A red LED lights the edge of a wafer from below. Your part holds the lens over it and keeps side light out. Datum: the LED's centre on the upper face of its board, x towards the wafer's centre.

The lens is 38 x 6 x 1.5 mm with fully rounded ends and a focal length of 22 mm, and the LED shines from about 1 mm above the board. Arms sweep over the part at height 27.4. A post stands at x -22. The part rises through a cover slot 14 mm wide that ends at x 22.7; below the slot, 28 mm of width is free up to height 14.4. M3 threads lie under the board at y ±9 and can clamp part and board together.

There is no load but the clamping. Reflections inside would blur the shadow. 200 a year.

I choose black ABS: it absorbs stray light all through, with no coating to scratch. At 200 a year I mill it rather than pay for a mould.

The body is 43 x 9 mm, which fits between the post and the slot's end. It is 24.4 mm high, 3 mm under the arms. The lens lies in a 1.5 mm recess at the top, so its underside is 22.9 mm over the board and the LED stands at its focus. The shadow of the wafer's edge is then sharp.

The light channel is 34 x 4.5 mm, smaller than the lens all round, so the lens rests on a ledge and is glued there. The channel is deep and narrow, so it is cut from both ends.

At the bottom a foot 26 mm wide and 4 mm thick takes the two screws, which clamp the board under it. The upper edges and the nose are bevelled.

The part in FreeCAD (millimetres):

```python
"""Window frame."""

import FreeCAD as App
import Part
from FreeCAD import Vector

CLEARANCE = {1.6: 1.8, 2: 2.4, 2.5: 2.9, 3: 3.4, 4: 4.5}
LAMP_L = 43
LAMP_W = 26
LAMP_LOW = 136
LAMP_SCREW_Y = 9
FRAME_W, FRAME_TOP, FRAME_EDGE, FRAME_NOSE, FRAME_FOOT, FRAME_CHANNEL = 9, 162, 0.8, 1.8, (14, 4, 3.2), (34, 4.5)
LENS = (38, 6, 1.5)
BOARD_T = 1.6

LAMP_SCREWS = [(0, s * LAMP_SCREW_Y) for s in (-1, 1)]


def block(length, width, height):
    return Part.makeBox(length, width, height, Vector(-length / 2, -width / 2, 0))


def slot(length, width, height, z=0):
    r = width / 2
    x = length / 2 - r
    wire = Part.Wire([
        Part.LineSegment(Vector(-x, -r, z), Vector(x, -r, z)).toShape(),
        Part.Arc(Vector(x, -r, z), Vector(x + r, 0, z), Vector(x, r, z)).toShape(),
        Part.LineSegment(Vector(x, r, z), Vector(-x, r, z)).toShape(),
        Part.Arc(Vector(-x, r, z), Vector(-x - r, 0, z), Vector(-x, -r, z)).toShape(),
    ])
    return Part.Face(wire).extrude(Vector(0, 0, height))


FRAME_LOW = LAMP_LOW + BOARD_T
FRAME_H = FRAME_TOP - FRAME_LOW

frame = block(LAMP_L, FRAME_W, FRAME_H)
frame = frame.makeChamfer(FRAME_EDGE, [e for e in frame.Edges if e.CenterOfMass.z > FRAME_H - 0.01])

# the nose, at the end toward the wafer's centre, is sloped
nose = Part.Face(Part.makePolygon([
    Vector(LAMP_L / 2 - FRAME_NOSE, -FRAME_W, FRAME_H),
    Vector(LAMP_L / 2, -FRAME_W, FRAME_H - FRAME_NOSE),
    Vector(LAMP_L / 2, -FRAME_W, FRAME_H),
    Vector(LAMP_L / 2 - FRAME_NOSE, -FRAME_W, FRAME_H),
]))
frame = frame.cut(nose.extrude(Vector(0, 2 * FRAME_W, 0)))

foot = block(FRAME_FOOT[0], LAMP_W, FRAME_FOOT[1]).fuse(block(LAMP_L, FRAME_W, FRAME_FOOT[1])).removeSplitter()
# upright edges at the foot's outer corners and where it meets the frame
foot_edges = [
    e for e in foot.Edges
    if all(abs(abs(v.X) - FRAME_FOOT[0] / 2) < 0.01 for v in e.Vertexes)
    and abs(e.Vertexes[0].Z - e.Vertexes[-1].Z) > FRAME_FOOT[1] - 0.01
]
foot = foot.makeFillet(FRAME_FOOT[2], foot_edges)
frame = frame.fuse(foot).removeSplitter()

frame = frame.cut(slot(*FRAME_CHANNEL, FRAME_H))
frame = frame.cut(slot(LENS[0] + 0.2, LENS[1] + 0.2, LENS[2], FRAME_H - LENS[2]))
for x, y in LAMP_SCREWS:
    frame = frame.cut(Part.makeCylinder(CLEARANCE[3] / 2, FRAME_FOOT[1], Vector(x, y, 0)))

result = frame.removeSplitter()
Part.show(result)
```
